Two parallel beams carry the cross slide of a strip feeder. Design one that serves on either side.

Measure from its near end. It lies on a milled deck from 0 to 400 mm and overhangs from there to 880 mm. On top it carries a size 20 profile rail, 20 mm wide and 660 mm long, centred at 495 mm, with M5 screws at 60 mm pitch. The rail must be parallel to the deck. A bridge that ties both far ends stands on top at 865 mm, with one M8 screw and a 6 mm dowel 11 mm to one side.

The deck gives M8 clearance holes at 25, 190, 330 and 380 mm, and 8 mm dowels at 110 and 280 mm. Small brackets and clips go on the beams' outer sides with M4 screws. Each bracket has two, 12 mm to either side of its middle and 22 mm above the deck; each clip has one, 30 mm above the deck. Seen from the near end, the right beam takes switch brackets at 209, 254 and 726 mm and clips at 125 and 460 mm. The left beam takes a hose bracket at 460 mm and a clip at 125 mm.

The slide's worst load is 6 kN downward at 695 mm. 120 a year.

The overhang sets the section. 6 kN acts 295 mm beyond the deck, which makes 1.77 kN m. A 60 × 60 × 8 mm tube in S235 takes this at about 95 MPa, with the rail's groove and screw holes allowed for.

The thick wall also holds the threads. Top and bottom are faced by 1 mm each, to 58 mm, because a cold-formed tube isn't flat enough for a rail. That leaves 7 mm of wall for the M8 threads, and 6 mm for the M5 threads under the rail.

The rail sits in a groove 1 mm deep and 20.1 mm wide, which locates it. Groove and threads are milled from the finished underside, so the rail comes out parallel to the deck.

The tube is sawn to 880 mm before milling. Both side walls are tapped M4, each for the brackets and clips of one side, so one part fits left and right.

CAD program (build123d, mm):

```python
"""Bed beam. Left and right are alike, so both side walls are tapped; its origin is the middle of the tube."""

from typing import NamedTuple
from build123d import *

def both(*values):
    """Each value on both sides of the middle."""
    return sorted(side * value for value in values for side in (-1, 1))


def grid(us, vs):
    return [(u, v) for u in us for v in vs]


def row(count, pitch, middle=0):
    return [middle + (k - (count - 1) / 2) * pitch for k in range(count)]


def around(centres, pattern):
    return [(x + u, y + v) for x, y in centres for u, v in pattern]


class Tube(NamedTuple):
    """A cold-formed hollow section to EN 10219; its corners have a radius of twice the wall."""
    w: float
    h: float
    wall: float


class Guide(NamedTuple):
    """A profile rail and its square block to ISO 12090."""
    rail_w: float
    rail_h: float
    screw: int
    sink: float
    height: float
    block_w: float
    block_l: float
    ground: float
    holes: list
    thread: float


PITCH = {3: 0.5, 4: 0.7, 5: 0.8, 6: 1, 8: 1.25, 10: 1.5, 12: 1.75, 16: 2}
TAP_DRILL = {3: 2.5, 4: 3.3, 5: 4.2, 6: 5, 8: 6.8, 10: 8.5, 12: 10.2}
LEAD_IN = 0.5
PRESS = 0.02
SLIP = 0.02
DOWEL_DRILL = {6 + SLIP: 5.8, 8 + SLIP: 7.8, 12 + SLIP: 11.8}
SEAT_DEPTH, SEAT_PLAY = 1, 0.1  # milled seats that locate blocks and rails
PLATE_T = 12
SIZE_20 = Guide(20, 17.5, 5, 8.5, 30, 44, 77.5, 4.6, grid(both(18), both(16)), 6)
PLATE_TOP = 898
DECK_Z = PLATE_TOP + PLATE_T  # the seats of both bed beams and the motor mount, milled in one plane
BED_TUBE = Tube(60, 60, 8)
BED_FRONT = -130
BED_L = 880
BED_H = BED_TUBE.h - 2  # faced on both sides
BED_Z = DECK_Z + BED_H / 2
BED_SCREW_Y, BED_DOWEL_Y = [-105, 60, 200, 250], [-20, 150]
CROSS_RAIL_Y, CROSS_RAIL_L, CROSS_RAIL_HOLES, CROSS_SEAT_R = 365, 660, row(11, 60), 6.5
BRIDGE_Y = 720
BRIDGE_T = 30
BRIDGE_DOWEL = 11
ANGLE_Z = 960
ANGLE_HOLES = grid(both(12), [-28])
CROSS_SWITCH_Y = [79, 124, 596]  # limit, home, limit; the limits trip 5 mm or more before the buffers
HOSE_GUIDE_Y = 330
LINE_CLIP_Y = [-5, 330]
LINE_CLIP_Z = 940


def facing(z_dir, x_dir):
    return lambda x=0, y=0, z=0: Plane((x, y, z), x_dir=x_dir, z_dir=z_dir).location


up, down = facing((0, 0, 1), (1, 0, 0)), facing((0, 0, -1), (1, 0, 0))
right, left = facing((1, 0, 0), (0, 1, 0)), facing((-1, 0, 0), (0, -1, 0))


class Bore(NamedTuple):
    """One line of a piece's hole table."""
    kind: str
    at: Vector
    along: Vector
    d: float
    depth: float
    blind: bool = False
    pitch: float = 0
    head: tuple = ()
    ends: tuple = ()


def noted(piece, kind, side, points, *sizes, **more):
    """Enters holes in the piece's hole table, which the machine programs read, and gives their places."""
    along = -Plane(side()).z_dir
    piece.table = [*getattr(piece, "table", []), *(Bore(kind, Vector(p), along, *sizes, **more) for p in points)]
    return [side(*p) for p in points]


def tap(piece, side, points, d, depth, blind=False, pitch=None):
    with Locations(*noted(piece, "tap", side, points, d, depth, blind, pitch or PITCH[d])):
        Hole(d / 2, depth)
        if blind:
            Hole(TAP_DRILL[d] / 2, depth + 3 * PITCH[d])


def ream(piece, side, points, d, depth, blind=False):
    """With a lead-in; a blind dowel hole ends in its drill's point."""
    floor = [(0, -depth)]
    if blind and d in DOWEL_DRILL:
        core = DOWEL_DRILL[d] / 2
        floor = [(core, -depth), (core, -depth - LEAD_IN), (0, -depth - LEAD_IN - 0.6 * core)]
    tool = revolve(turned([(0, 0), (d / 2 + LEAD_IN, 0), (d / 2, -LEAD_IN), (d / 2, -depth), *floor]), Axis.Z, mode=Mode.PRIVATE)
    with Locations(*noted(piece, "ream", side, points, d, depth, blind)):
        add(tool, mode=Mode.SUBTRACT)


def done(piece):
    part = piece.part
    part.holes, part.as_cut = getattr(piece, "table", []), getattr(piece, "as_cut", None)
    return part


def outline(corners, plane=Plane.XY):
    """A sketch through corners (u, v) or (u, v, radius)."""
    with BuildSketch(plane) as sketch:
        with BuildLine():
            Polyline([corner[:2] for corner in corners], close=True)
        make_face()
        for u, v, radius in (corner for corner in corners if len(corner) > 2):
            fillet(sketch.vertices().sort_by_distance((u, v, 0))[0], radius)
    return sketch.sketch


def tube_section(tube, plane):
    with BuildSketch(plane) as sketch:
        RectangleRounded(tube.w, tube.h, 2 * tube.wall)
        RectangleRounded(tube.w - 2 * tube.wall, tube.h - 2 * tube.wall, tube.wall, mode=Mode.SUBTRACT)
    return sketch.sketch


def turned(corners):
    """The half section (radius, z) of a round piece."""
    return outline(corners, Plane.XZ)


BED_MIDDLE = BED_FRONT + BED_L / 2
CROSS_SEAT_L = CROSS_RAIL_L + 2 * CROSS_SEAT_R
BRIDGE_SCREW_Y = BRIDGE_Y + BRIDGE_T / 2

half_w, half_h, wall = BED_TUBE.w / 2, BED_H / 2, BED_TUBE.wall - (BED_TUBE.h - BED_H) / 2
with BuildPart() as piece:
    extrude(tube_section(BED_TUBE, Plane.XZ), BED_L / 2, both=True)
    Box(2 * BED_TUBE.w, 2 * BED_L, BED_H, mode=Mode.INTERSECT)
    with BuildSketch(Plane.XY.offset(half_h)):
        with Locations((0, CROSS_RAIL_Y - BED_MIDDLE)):
            RectangleRounded(SIZE_20.rail_w + SEAT_PLAY, CROSS_SEAT_L, CROSS_SEAT_R)
    extrude(amount=-SEAT_DEPTH, mode=Mode.SUBTRACT)
    tap(piece, up, [(0, CROSS_RAIL_Y + y - BED_MIDDLE, half_h - SEAT_DEPTH) for y in CROSS_RAIL_HOLES], 5, wall - SEAT_DEPTH)
    tap(piece, up, [(0, BRIDGE_SCREW_Y - BED_MIDDLE, half_h)], 8, wall)
    ream(piece, up, [(BRIDGE_DOWEL, BRIDGE_SCREW_Y - BED_MIDDLE, half_h)], 6 - PRESS, wall)
    tap(piece, down, [(0, y - BED_MIDDLE, -half_h) for y in BED_SCREW_Y], 8, wall)
    ream(piece, down, [(0, y - BED_MIDDLE, -half_h) for y in BED_DOWEL_Y], 8 + SLIP, wall)
    for side, x, angles, clips in ((right, half_w, CROSS_SWITCH_Y, LINE_CLIP_Y), (left, -half_w, [HOSE_GUIDE_Y], LINE_CLIP_Y[:1])):
        spots = around(grid(angles, [ANGLE_Z]), ANGLE_HOLES) + grid(clips, [LINE_CLIP_Z])
        tap(piece, side, [(x, y - BED_MIDDLE, z - BED_Z) for y, z in spots], 4, BED_TUBE.wall)

result = done(piece)
```
